- Job: the outer foot of a right below-knee prosthesis. It looks like a bare foot of size 28, fills a shoe and keeps dirt off the springs inside.
- Datum: floor, with x = 0 on the leg's axis and x toward the toes.
- Inside lies a spring keel in a 0.5 mm sock. In plan its ends are rounded at 24 mm radius about x = -37 and 28 mm about x = 140.
- The keel's tip, with its cap, is 16.5 mm above the floor at the top. The sole spring's heel is 21 mm up at its rear end.
- A curved leaf rises from the keel and leaves through the top of the foot.
- A soft sole bed, made beforehand, lies under the keel and carries the 1,200 N of a step. The shell must be joined to it.
- The shell must stay on in walking, yet come off with a shoehorn.
- Sweat, rain, shoe friction. 300 a year.

The cover has to stretch over a 229 mm keel and then hold it, so it is flexible polyurethane rubber, moulded over the sole bed round a last.

- The wall is about 2 mm, thin enough to peel off the last. It grows to 3 at the ankle and 4.8 at the collar's back and sides, where the shoehorn and the wearer's hands pull. At the instep, where the skin slopes, the collar is only about 3 mm wide.
- Round the clefts between the toes the inside's guide points are also set in 4.8 mm, because the clefts cut up to 3.8 mm deep. The smoothed inside lies about 4.4 mm under the smooth skin. At the bottom of the two outer clefts, which have the hollow behind them, only about 0.9 mm is left between toes 5 and 4, and 0.6 mm between toes 4 and 3: the shell's thinnest place, where it would tear first and let dirt in. These two clefts must be made only 2.3 mm deep, which leaves about 2 mm.
- Ahead of x = 184 the toes are solid. They reach back over the keel's tip to x = 150 as a roof 17 mm above the floor, with a flared mouth that guides the tip in.
- At the heel a ledge laps 6 mm over the sole spring. The ramp above it lets the heel snap past. Roof and ledge together keep the shell on.
- The collar's edges are rounded at 1.2 mm. A small ridge runs round the sole's edge, and shallow beds form the nails.

The part in build123d (millimetres):

```python
"""Foot shell."""

import functools
from math import cos, radians, sin, tan
from build123d import *

BLADE_TIP_T = 4
HEEL_X = -37
HEEL_R = 24
TOE_R = 28
SOLE_Z = 5.5
HEEL_HEIGHT = 10
SOLE_T, SOLE_HEEL_T = 4, 5.5
PAD_T = 2
WRAP_T = 1
SOCK_T = 0.5
SHELL_RIBS = (
    ((-51, 2, 0), (-63, 2, 1), (-72, 2, 10), (-73, 2, 22), (-70, 2, 34), (-64, 2, 46), (-61, 2, 57), (-61, 1, 67), (-62, 1)),  # back of the heel
    ((-47, -12, 0), (-57, -19, 1), (-65, -22, 10), (-66, -23, 22), (-63, -21, 34), (-58, -19, 46), (-55, -17, 57), (-55, -16, 67), (-55, -16)),  # heel, outer corner
    ((-29, -19, 0), (-33, -30, 1), (-37, -35, 10), (-38, -37, 23), (-37, -36, 34), (-36, -33, 46), (-35, -31, 57), (-33, -30, 67), (-33, -31)),  # heel, outer side
    ((-1, -17, 0), (-1, -27, 3), (-2, -34, 11), (-4, -36, 23), (-6, -37, 35), (-8, -36, 46), (-8, -34, 58), (-9, -33, 69), (-9, -33)),  # outer arch
    ((32, -20, 0), (32, -30, 3), (31, -36, 10), (29, -38, 21), (26, -38, 33), (22, -36, 45), (17, -33, 58), (13, -30, 71), (12, -29)),  # outer arch, front
    ((70, -33, 0), (70, -41, 1), (70, -45, 8), (67, -45, 18), (60, -43, 30), (50, -38, 43), (39, -31, 57), (29, -25, 72), (27, -24)),  # outer midfoot
    ((108, -40, 0), (109, -48, 1), (109, -51, 7), (106, -50, 17), (95, -45, 27), (77, -37, 39), (57, -28, 55), (41, -19, 72), (35, -18)),  # outer ball
    ((141, -38, 0), (144, -45, 1), (145, -47, 7), (141, -46, 15), (126, -42, 24), (100, -34, 34), (68, -23, 52), (48, -14, 72), (41, -13)),  # beside the little toe
    ((158, -28, 0), (165, -32, 1), (167, -33, 6), (163, -31, 19), (145, -30, 26), (115, -26, 33), (76, -15, 53), (52, -9, 73), (45, -8)),  # cleft of toes 5 and 4
    ((178, -13, 0), (185, -16, 1), (188, -16, 6), (184, -15, 19), (161, -16, 26), (124, -13, 36), (81, -8, 55), (55, -4, 74), (47, -4)),  # cleft of toes 4 and 3
    ((189, 2, 0), (196, 1, 1), (199, 0, 7), (196, 0, 21), (169, -1, 28), (128, -1, 37), (83, 1, 56), (56, 1, 75), (48, 1)),  # cleft of toes 3 and 2
    ((194, 15, 0), (201, 15, 1), (204, 14, 9), (200, 13, 24), (172, 13, 29), (129, 12, 37), (82, 9, 56), (57, 6, 74), (48, 6)),  # cleft of toes 2 and 1
    ((197, 28, 0), (206, 30, 2), (211, 30, 11), (208, 28, 27), (174, 26, 29), (128, 24, 36), (80, 17, 54), (55, 11, 74), (47, 11)),  # big toe
    ((185, 38, 0), (193, 43, 1), (197, 45, 10), (193, 42, 23), (165, 40, 24), (122, 35, 30), (77, 25, 49), (52, 17, 72), (45, 17)),  # beside the big toe
    ((139, 40, 0), (142, 48, 1), (142, 50, 9), (138, 49, 17), (124, 45, 23), (99, 41, 30), (67, 32, 48), (47, 23, 71), (40, 22)),  # inner ball
    ((86, 28, 0), (87, 39, 1), (87, 43, 9), (84, 45, 18), (77, 43, 28), (65, 41, 39), (49, 36, 53), (35, 29, 70), (30, 28)),  # inner arch, front
    ((30, 18, 0), (30, 31, 2), (29, 38, 10), (27, 40, 22), (24, 40, 34), (20, 39, 46), (16, 37, 58), (11, 36, 70), (9, 36)),  # inner arch
    ((-24, 21, 0), (-27, 32, 1), (-30, 37, 10), (-31, 38, 22), (-30, 37, 34), (-29, 35, 46), (-28, 34, 57), (-27, 34, 67), (-26, 34)),  # heel, inner side
    ((-47, 14, 0), (-57, 21, 1), (-65, 26, 10), (-66, 27, 22), (-63, 25, 34), (-58, 23, 46), (-54, 21, 57), (-54, 21, 67), (-55, 21)),  # heel, inner corner
)
COLLAR_Z, COLLAR_SLOPE, COLLAR_EDGE_R = 81, 5, 1.2
COLLAR_WALL = 4.8
SHELL_WALL, ANKLE_WALL, TOE_WALL = 2, 3, 4.8
SOLID_TOES_X, TOE_ROOF_X, TOE_MOUTH = 184, 150, 2  # the solid toes reach back over the keel's tip, and hold it under a roof with a flared mouth
LEDGE_T, LEDGE_OVER, LEDGE_RAMP = 3, 6, 30  # the ledge that snaps over the sole spring's heel and keeps the shell on
SEAM_LEVELS, SEAM_OUT = (1.8, 1.9), 0.4  # the seam round the sole's edge
TOE_RIBS = range(7, 12)
TOE_CLEFTS = {8: (3.6, 4.5), 9: (3.8, 4.6), 10: (3, 4.9), 11: (3.6, 4.9)}  # rib: depth, level at which it fades out
TOE_TIP_LEVEL, TOE_END_LEVEL = 1.5, 2.8
NAILS = ((7.6, 2.85, 8, 6), (8.52, 2.95, 9, 7), (9.52, 2.9, 9, 7.5), (10.5, 2.9, 10, 8), (11.8, 3.1, 20, 16))  # rib, level, length, width
NAIL_DEPTH = 0.8
PAD_Z = SOLE_Z + SOLE_T
BLADE_Z = PAD_Z + PAD_T
KEEL_TOP = BLADE_Z + BLADE_TIP_T
KEEL_BACK = HEEL_X - HEEL_R
SOLE_RISE = HEEL_HEIGHT + SOLE_HEEL_T - SOLE_T
LEDGE_X, LEDGE_Z, LEDGE_RUN = KEEL_BACK + LEDGE_OVER, PAD_Z + SOLE_RISE + SOCK_T, 3 * LEDGE_OVER
COLLAR = Plane((0, 0, COLLAR_Z), x_dir=(cos(radians(COLLAR_SLOPE)), 0, sin(radians(COLLAR_SLOPE))), z_dir=(-sin(radians(COLLAR_SLOPE)), 0, cos(radians(COLLAR_SLOPE))))


def blend(rows, t, closed=False):
    """The row at t on the smooth curve that the guide rows pull along; an open curve ends in its first and last row."""
    k = int(t // 1) if closed else max(0, min(int(t), len(rows) - 2))
    f = t - k
    weights = ((1 - f) ** 3, 3 * f**3 - 6 * f**2 + 4, -3 * f**3 + 3 * f**2 + 3 * f + 1, f**3)
    if closed:
        near = [rows[(k + i) % len(rows)] for i in (-1, 0, 1, 2)]
    else:
        near = [[2 * a - b for a, b in zip(*rows[:2])], *rows, [2 * b - a for a, b in zip(*rows[-2:])]][k:k + 4]
    return [sum(w * v for w, v in zip(weights, column)) / 6 for column in zip(*near)]


def steps(start, end, count):
    return [start + (end - start) * k / count for k in range(count + 1)]


def ring(points, parameters):
    return Wire([Edge.make_spline([Vector(p) for p in points], periodic=True, parameters=parameters)])


SHELL_GUIDES = [[*rib, (x, y, COLLAR_Z + x * tan(radians(COLLAR_SLOPE)))] for *rib, (x, y) in SHELL_RIBS]
SHELL_TOP = len(SHELL_RIBS[0]) - 1


def ease(t):
    t = min(max(t, 0), 1)
    return t * t * (3 - 2 * t)


@functools.cache
def shell_level(level):
    return [blend(rib, level) for rib in SHELL_GUIDES]


def shell_frame(rib, level):
    """The plane that touches the smooth shell there; its x points along the rib, toward the collar."""
    at = lambda u, v: Vector(blend(shell_level(v), u, closed=True))
    around, up = at(rib + 0.01, level) - at(rib - 0.01, level), at(rib, level + 0.01) - at(rib, level - 0.01)
    return at(rib, level), up.normalized(), around.cross(up).normalized()


def shell_point(rib, level, sunk=0):
    """A point of the shell's skin with the clefts between the toes, or one so far under it."""
    point, _, outward = shell_frame(rib, level)
    for cleft, (depth, root) in TOE_CLEFTS.items():
        along = ease(level - TOE_TIP_LEVEL) * ease((root - level) / (root - TOE_END_LEVEL))
        sunk += depth * along * max(1 - 2 * abs(rib - cleft), 0) ** 2
    return point - outward * sunk


@functools.cache
def shell_outside():
    ribs = [rib + k / count for rib in range(len(SHELL_RIBS)) for count in [8 if rib in TOE_RIBS else 3] for k in range(count)]
    around = lambda level, sunk=0: ring([shell_point(rib, level, sunk) for rib in ribs], [*ribs, len(SHELL_RIBS)])
    sole, upper = [around(level) for level in steps(0, SEAM_LEVELS[0], 7)], [around(level) for level in steps(SEAM_LEVELS[1], SHELL_TOP, 24)]
    seam = Shell.make_loft([sole[-1], around(sum(SEAM_LEVELS) / 2, -SEAM_OUT), upper[0]], ruled=True)
    with BuildPart() as outside:
        add(Solid(Shell([Face(sole[0]), *Shell.make_loft(sole).faces(), *seam.faces(), *Shell.make_loft(upper).faces(), Face(upper[-1])])).fix())
        for rib, level, length, width in NAILS:
            add(nail(rib, level, length, width), mode=Mode.SUBTRACT)
    return outside.part


def nail(rib, level, length, width):
    """The shallow bed of a toenail; its floor follows the toe."""
    _, along, outward = shell_frame(rib, level)
    middle = shell_point(rib, level)
    ribs = 0.07 * width / (shell_point(rib + 0.05, level) - shell_point(rib - 0.05, level)).length
    levels = 0.075 * length / (shell_point(rib, level + 0.05) - shell_point(rib, level - 0.05)).length
    floor = Face.make_surface_from_array_of_points(
        [[shell_point(u, v, NAIL_DEPTH) for v in steps(level - 1.2 * levels, level + levels, 8)] for u in steps(rib - ribs, rib + ribs, 8)], tol=0.02)
    with BuildPart() as bed:
        with BuildSketch(Plane(middle, x_dir=along, z_dir=outward)):
            Ellipse(length / 2, width / 2)
        extrude(amount=length, both=True)
        add(Solid.extrude(floor, outward * 3), mode=Mode.INTERSECT)
    return bed.part


def inner_guide(rib, level):
    """A guide point of the shell's inside: the wall is even, but thicker under the toes' clefts and at the collar."""
    wall = {SHELL_TOP: COLLAR_WALL, SHELL_TOP - 1: ANKLE_WALL}.get(level, TOE_WALL if rib in TOE_RIBS and 2 <= level <= 4 else SHELL_WALL)
    x, y, z = Vector(SHELL_GUIDES[rib][level]) - shell_frame(rib, level)[2] * wall
    return x, y, {0: SHELL_WALL, SHELL_TOP: COLLAR_Z + 1 + x * tan(radians(COLLAR_SLOPE))}.get(level, z)


@functools.cache
def shell_inside():
    guides = [[inner_guide(rib, level) for level in range(SHELL_TOP + 1)] for rib in range(len(SHELL_RIBS))]
    ribs = steps(0, len(guides), 3 * len(guides))
    return Solid.make_loft([ring([blend([blend(guide, level) for guide in guides], rib, closed=True) for rib in ribs[:-1]], ribs) for level in steps(0, SHELL_TOP, 32)])


roof, front = KEEL_TOP + WRAP_T + SOCK_T, SOLID_TOES_X + 2 * TOE_R
back, top = LEDGE_X - LEDGE_RUN, LEDGE_Z + LEDGE_T
with BuildPart() as room:
    add(shell_inside())
    with BuildSketch(Plane.XZ):  # toes
        Polygon((SOLID_TOES_X, 0), (front, 0), (front, COLLAR_Z), (TOE_ROOF_X, COLLAR_Z), (TOE_ROOF_X, roof + TOE_MOUTH), (TOE_ROOF_X + 2 * TOE_MOUTH, roof), (SOLID_TOES_X, roof), align=None)
    with BuildSketch(Plane.XZ):  # the heel's ledge, and a ramp above it
        Polygon((back, LEDGE_Z), (LEDGE_X, LEDGE_Z), (LEDGE_X, top), (back, top + LEDGE_RUN / tan(radians(LEDGE_RAMP))), align=None)
    extrude(amount=2 * TOE_R, both=True, mode=Mode.SUBTRACT)
with BuildPart() as shell:
    add(shell_outside())
    add(room.part, mode=Mode.SUBTRACT)
    fillet(shell.faces().filter_by(COLLAR).edges(), COLLAR_EDGE_R)

result = shell.part
```
